Two of these plates, 50 mm apart, form a robot's forearm, and each holds an elbow servo and a wrist servo with shafts at 0 and 80 mm along it and their bodies toward each other. Each case is 40.6 × 19.8 mm with its middle 10.1 mm from its shaft, its lugs span 54 mm and are 18.6 mm wide, with corners cut off by 1.5 mm and holes 48.5 × 10 mm apart, and either servo can twist the plate with 1.47 N·m; 5 mm round spacers, tapped M2.5, join the plates and must keep the two pairs of shafts in line. Behind the elbow shaft the plate must stay within 40 mm of it to pass the turret, two leads are tied to the upper edge of one of the two, and 400 are needed a year.

The servos almost fill the plate. Facing each other, their lugs leave 5.8 mm between them at mid-length, just enough for the 5 mm head of a spacer screw. One spacer goes there, at 40 mm, and two more in the lower corners, clear of the servo bodies; their screw heads pass the cut corners of the lugs by 0.2 mm.

The plate is 125 × 28 mm, laser-cut from 2 mm aluminium with 4 mm corner radii. Its rear corners reach 25 mm from the elbow axis. At the servo windows two strips of 3.75 mm remain. A stalled servo's 1.47 N·m bends them together with 9 MPa; its shear, 1.47 / 0.08 = 18 N, bends each strip singly with about 40 MPa more.

Alignment between the plates rests on the spacer holes, so these are a close 2.6 mm and drilled in a jig. The 4.4 mm lug holes match those in the servos, so that eyelets can dowel them. A 3.2 mm hole at the upper edge takes the tie.

The part in build123d (millimetres):

```python
"""Forearm plate. Carries an elbow servo and a wrist pitch servo, end to end."""

from build123d import *

SHEET = 2
CORNER_R = 4
M25_CLOSE = 2.6
TIE_HOLE_D, TIE_HOLE_EDGE = 3.2, 3.5
SERVO_MID = -10.1  # middle of the case, from the shaft
LUG_PITCH_L = 48.5
LUG_PITCH_W = 10
LUG_HOLE_D = 4.4
WINDOW_L, WINDOW_W, WINDOW_R, NOTCH_D = 41, 20.5, 1, 4  # seat of a standard servo; the notches pass lead and ribs
FOREARM_L, FOREARM_W, FOREARM_END = 80, 28, 22.5
FOREARM_SPACERS = [(FOREARM_L / 2, 0), *((x, CORNER_R - FOREARM_W / 2) for x in (CORNER_R - FOREARM_END, FOREARM_L + FOREARM_END - CORNER_R))]
FOREARM_TIE = (FOREARM_L / 2, FOREARM_W / 2 - TIE_HOLE_EDGE)
LUG_HOLES = [(SERVO_MID + i * LUG_PITCH_L / 2, j * LUG_PITCH_W / 2) for i in (-1, 1) for j in (-1, 1)]


def servo_seat():
    """Window, notches and lug holes for a standard servo with its shaft at the origin."""
    with BuildSketch() as seat:
        with Locations((SERVO_MID, 0)):
            RectangleRounded(WINDOW_L, WINDOW_W, WINDOW_R)
            SlotCenterToCenter(WINDOW_L + 1, NOTCH_D)
        with Locations(*LUG_HOLES):
            Circle(LUG_HOLE_D / 2)
    return seat.sketch


with BuildPart() as plate:
    with BuildSketch():
        with Locations((FOREARM_L / 2, 0)):
            RectangleRounded(FOREARM_L + 2 * FOREARM_END, FOREARM_W, CORNER_R)
        with Locations(Rot(0, 0, 180), Pos(FOREARM_L, 0)):
            add(servo_seat(), mode=Mode.SUBTRACT)
        with Locations(*FOREARM_SPACERS):
            Circle(M25_CLOSE / 2, mode=Mode.SUBTRACT)
        with Locations(FOREARM_TIE):
            Circle(TIE_HOLE_D / 2, mode=Mode.SUBTRACT)
    extrude(amount=SHEET)

result = plate.part
```
